- Rear wall of the box beam on top of a lifting portal, which houses the lift's motor. Six a year.
- Datum: the beam's underside and mid-length, right positive. The beam is 1,550 long and 320 high.
- Welded neighbours: a 10 mm floor plate along the lower edge, end plates, a plate at +410 that anchors the gearmotor's torque arm, and bulkheads at +/-547. Each bulkhead brings 2.6 kN, shared with the front wall. The columns' inner faces are at +/-625.
- A lid drops in with 1.5 play all round. Its skirts hang down inside the walls to 180 high. Its M8 screws come through this wall at 225 high (0 and +/-745) and 200 high (+/-460).
- The motor's terminal box lies behind the wall at +30 to +140, 109 to 185 high, and must be reachable. A 300 x 180 cover is at hand, with 4.5 holes on 280 x 110.
- The motor's fan draws air at -200, from the left.

Strength hardly matters here. Half of 2.6 kN, 78 mm from the column, gives 1.5 MPa in a wall 320 high and 4 thick. I keep 4 mm because it welds without much distortion and still holds an M4 thread. The wall is laser-cut from S235 with all its openings in one go, the threads are tapped, and it is painted after welding.

The terminal opening is 260 x 140, centred at +90 and 115 high, so it spans the whole terminal box with room for hands at its sides. With the lid on, its skirt covers the top 5 of the opening and of the box; lifting the lid off clears them. Four M4 threads on 280 x 110 take the cover, which laps the edge by 20.

Ten slots of 8 x 120 are centred at -300, just beyond the fan's intake, and give it about 95 cm2.

The lid's screw holes are 11 mm. That leaves 1.5 round an M8 screw, as much as the lid can shift.

The part in build123d (millimetres):

```python
"""Beam back."""

from build123d import *

SIDES = (1, -1)  # right, then left, seen from the beam's front
PORTAL_W, PORTAL_H, BEAM_H = 1550, 2070, 320
BEAM_Z = PORTAL_H - BEAM_H
STRAP_X = 725
STRAP_Z = 1757
STRAP_SCREWS = (30, 70)
BEAM_WALL = 4
LID_HOLE_D = 11
LID_SCREW_SPOTS = [(x, 1975) for x in (-745, 0, 745)] + [(x, 1950) for x in (-460, 460)]
VENT_W, VENT_L, VENT_PITCH, VENT_COUNT, VENT_X, VENT_Z = 8, 120, 20, 10, -300, 1865
HATCH_X = 90
HATCH_W = 260
HATCH_H = 140
HATCH_SCREWS = (280, 110)


def both(half):
    return (half, -half)


STRAP_SPOTS = [(x, z) for z in both(STRAP_SCREWS[1] / 2) for x in both(STRAP_SCREWS[0] / 2)]  # for straps on the front wall; this wall has none


def vent_slots():
    with BuildSketch() as slots:
        with GridLocations(VENT_PITCH, 0, VENT_COUNT, 1):
            SlotOverall(VENT_L, VENT_W, rotation=90)
    return slots.sketch


vented = True

with BuildPart() as part:
    with BuildSketch():
        Rectangle(PORTAL_W, BEAM_H, align=(Align.CENTER, Align.MIN))
        with Locations([(x, z - BEAM_Z) for x, z in LID_SCREW_SPOTS]):
            Circle(LID_HOLE_D / 2, mode=Mode.SUBTRACT)
        if vented:
            with Locations((VENT_X, VENT_Z - BEAM_Z)):
                add(vent_slots(), mode=Mode.SUBTRACT)
            with Locations((HATCH_X, VENT_Z - BEAM_Z)):
                RectangleRounded(HATCH_W, HATCH_H, 10, mode=Mode.SUBTRACT)
                with GridLocations(*HATCH_SCREWS, 2, 2):
                    Circle(4 / 2, mode=Mode.SUBTRACT)
        else:
            with Locations([(s * STRAP_X + x, STRAP_Z + z - BEAM_Z) for s in SIDES for x, z in STRAP_SPOTS[:2]]):
                Circle(6 / 2, mode=Mode.SUBTRACT)
    extrude(amount=BEAM_WALL / 2, both=True)

result = part.part
```
